- Sets a mower's cutting height: the owner turns it by a shaft from above, and it lifts the deck.
- Datum: shaft axis; z 0 at the shaft's lower end.
- Shaft: 8 mm, with a flat that leaves 7 mm over the lowest 13 mm, and an M4 thread in its end. In the middle position the flat faces the front.
- Deck: a finger, 4 mm wide with its underside rounded to 2 mm radius, reaches in from the front to 10 mm from the axis. It must stand at z 24 in the middle and move 20 mm up and 20 mm down as the shaft turns 144° each way. The deck hangs on 80 mm links, so equal steps of the shaft should turn the links equally.
- The finger must be able to lift off at any time.
- Load: 8 N at rest, about 30 N in jolts. Turning by hand should stay well under 1 N m. A spring detent holds the shaft at every 36° with about 0.25 N m.
- Keep within 23 mm of the axis; roof at z 68.
- Wet clippings, no grease. 30,000 a year.

A finger that only rests on its cam can always rise, so the cam is a cup whose rim is the ramp. The lift of 40 mm in 288° suits a single turn.

The wall lies between radii of 15.5 and 18.7 mm, and the base at 19.1 mm stays within the room. There the ramp climbs at about 25°. With friction, 8 N × 17 mm × tan 36° gives 0.1 N m, easy for a hand even with the detent's 0.25 N m on top. Friction alone does not hold so steep a ramp: a jolt of 30 N turns it back with 30 N × 17 mm × tan 14°, or 0.13 N m, and the detent holds that. A smaller cup would be steeper.

The ramp follows the sine of the link's angle, and is corrected for the finger's round underside. It runs about 15° past each end position. Where its high and low ends would meet, the wall is open for 40° down to the floor, and water and clippings can leave there.

A short post inside holds the flatted shaft, and ends inside the finger's tip. Acetal slides well without grease, and the whole ramp can be formed by one mould half.

The part in CadQuery (millimetres):

```python
"""Height cam. A cup whose rim is a ramp of less than one turn: the deck's finger rests on it.
Heights count from the lawn: the shaft's lower end, z 0 in the brief, is at 106 here."""

import math
import cadquery as cq

D_BORE = (8.05, 7.05)  # for 8 mm shafts with a flat
HEIGHT_RANGE = 20
LINK_L = 80
CAM_R = (15.5, 18.7)
CAM_Z = 103
CAM_TURN = 144
FINGER_Z = 130
CAM_SHAFT_Z = (106, 222)


def slope(degrees):
    return math.tan(math.radians(degrees))


def polar(r, degrees, x=0, y=0):
    return x + r * math.cos(math.radians(degrees)), y + r * math.sin(math.radians(degrees))


CAM_RATIO = math.degrees(math.asin(HEIGHT_RANGE / LINK_L)) / CAM_TURN  # the links' swing for a degree of the shaft


def flat_socket(mouth, floor):
    """A moulded socket for a flatted 8 mm shaft, which it fits at its floor."""
    d, flat = D_BORE
    depth = mouth - floor
    bore = cq.Solid.makeCone(d / 2, d / 2 + depth * slope(0.55), depth, cq.Vector(0, 0, floor))
    return (
        cq.Workplane("XY", origin=(0, 0, floor))
        .center((flat - 1.5 * d) / 2, 0)
        .rect(flat + d / 2, 2 * d)
        .extrude(depth, taper=-0.55)
        .intersect(cq.Workplane(obj=bore))
    )


def sector(r0, r1, a0, a1):
    return [polar(r0, a0), polar(r1, a0), polar(r1, (a0 + a1) / 2), polar(r1, a1), polar(r0, a1)]


(inner, outer), rise, floor = CAM_R, HEIGHT_RANGE / CAM_TURN, CAM_Z + 3
contact = FINGER_Z - 2 * (math.hypot(1, math.degrees(rise) / inner) - 1)


def helix(r):
    return cq.Edge.makeSpline(
        [
            cq.Vector(*polar(r, a), contact - LINK_L * math.sin(math.radians(CAM_RATIO * a)))
            for a in range(-165, 166, 15)
        ]
    )


cup = (
    cq.Workplane("XZ")
    .polyline(
        [
            (0, CAM_Z),
            (outer + 0.4, CAM_Z),
            (outer - 0.3, 160),
            (inner + 0.3, 160),
            (inner - 0.3, floor),
            (7.2, floor),
            (7, floor + 12),
            (0, floor + 12),
        ]
    )
    .close()
    .revolve(360, (0, 0, 0), (0, 1, 0))
)

# everything above the ramp, and the gap between its ends
ramp = cq.Face.makeRuledSurface(helix(inner - 2), helix(outer + 2))
above = cq.Workplane(obj=cq.Solid.extrudeLinear(ramp, cq.Vector(0, 0, 60)))
gap = (
    cq.Workplane("XY", origin=(0, 0, floor))
    .polyline(sector(10, 30, 160, 200))
    .close()
    .extrude(165 - floor, taper=-0.5)
)

screw_hole = cq.Workplane("XY", origin=(0, 0, CAM_Z)).circle(4.4 / 2).extrude(floor + 1 - CAM_Z)

cam = cup.cut(above).cut(gap).cut(flat_socket(floor + 12, CAM_SHAFT_Z[0])).cut(screw_hole)

result = cam
```
